A toy stealth fighter, moulded in dark foam, needs a bright cockpit cover. It closes a hollow in the nose and carries no load beyond handling.

The seat, in mm from the foot of its rear wall:
- The sill runs straight forward and falls 4 over a length of 32.6. It then turns up at the front, rising 12 in 9.
- The rear wall leans back 0.5 in a height of 12. A radius of 2 rounds the corner between it and the sill; the datum is that corner before rounding.
- The nose is 17.1 wide at the sill 9.6 ahead of the datum, and 15.7 wide 29.6 ahead. The cover should be flush with it.
- Behind the rear wall the spine's crown stands about 6 high, and the cover should run into it.
- The cover is fixed to foam and must not need force to fit.

It must look like silvered glass and stay near 1 g, since weight in the nose upsets the balance. Need: 100,000 a year.

The cover is all appearance, so the material is chosen for its surface. HIPS moulds with a clean skin and takes silver paint and glue.

It is an arched shell about 36 long and 17.5 wide, highest near the middle at 8 above the datum. The wall is 0.85. Some 850 mm² of skin at that thickness weighs about 0.8 g.

The arch narrows from the sill upward, so it leaves a plain two-part mould without slides, parted along its own edge. That edge is cut to the seat's side view: straight along the sill, rising at the front and almost upright behind. A 2 mm radius rounds the rear corner. The rear edge stands 0.4 off the foam wall, so the cover drops in without scraping.

CAD program (CadQuery, mm):

```python
"""Canopy. X runs from nose to tail, Z up; the foot of the seat's rear wall lies at X -82.4, Z 44."""

import cadquery as cq

CANOPY = [(-121, 5.8, 38.5, 42.6), (-116, 7.1, 39.2, 45.2), (-110, 7.9, 39.9, 48.6), (-103, 8.4, 40.8, 51.2), (-96, 8.7, 41.7, 52.0), (-88, 8.8, 42.7, 51.6), (-80, 8.6, 43.7, 50.0)]
CANOPY_EDGE = [(-124, 52), (-115, 40), (-82.8, 44), (-82.3, 56), (-124, 56)]  # its cut-out, seen from the side
CANOPY_T = 0.85
CANOPY_LEAN = 0.1
CANOPY_CORNER = 2


def bow(x, half, base, top, lean):
    """An arch across the fuselage at x, from height base to top; lean tips its feet inward."""
    pull = base + (top - base) * 4 / 3
    points = [(x, half, base), (x, half * (1 - lean), pull), (x, -half * (1 - lean), pull), (x, -half, base)]
    return cq.Edge.makeBezier([cq.Vector(*p) for p in points])


def canopy_body(inset=0.0):
    rows = [(x, half - inset, sill, crown - inset * (1.15 if x < -105 else 1)) for x, half, sill, crown in CANOPY]
    return cq.Solid.makeLoft([
        cq.Wire.assembleEdges([
            bow(x, half, sill, crown, CANOPY_LEAN),
            cq.Edge.makeLine(cq.Vector(x, -half, sill), cq.Vector(x, half, sill)),
        ])
        for x, half, sill, crown in rows
    ])


def canopy_cutout():
    x, z = CANOPY_EDGE[2]
    return (
        cq.Workplane("XZ", origin=(0, 30, 0))
        .polyline(CANOPY_EDGE)
        .close()
        .extrude(60)
        .edges(cq.selectors.NearestToPointSelector((x, 0, z)))
        .fillet(CANOPY_CORNER)
    )


canopy = (
    cq.Workplane(obj=canopy_body())
    .intersect(canopy_cutout())
    .cut(cq.Workplane(obj=canopy_body(CANOPY_T)))
)

result = canopy
```
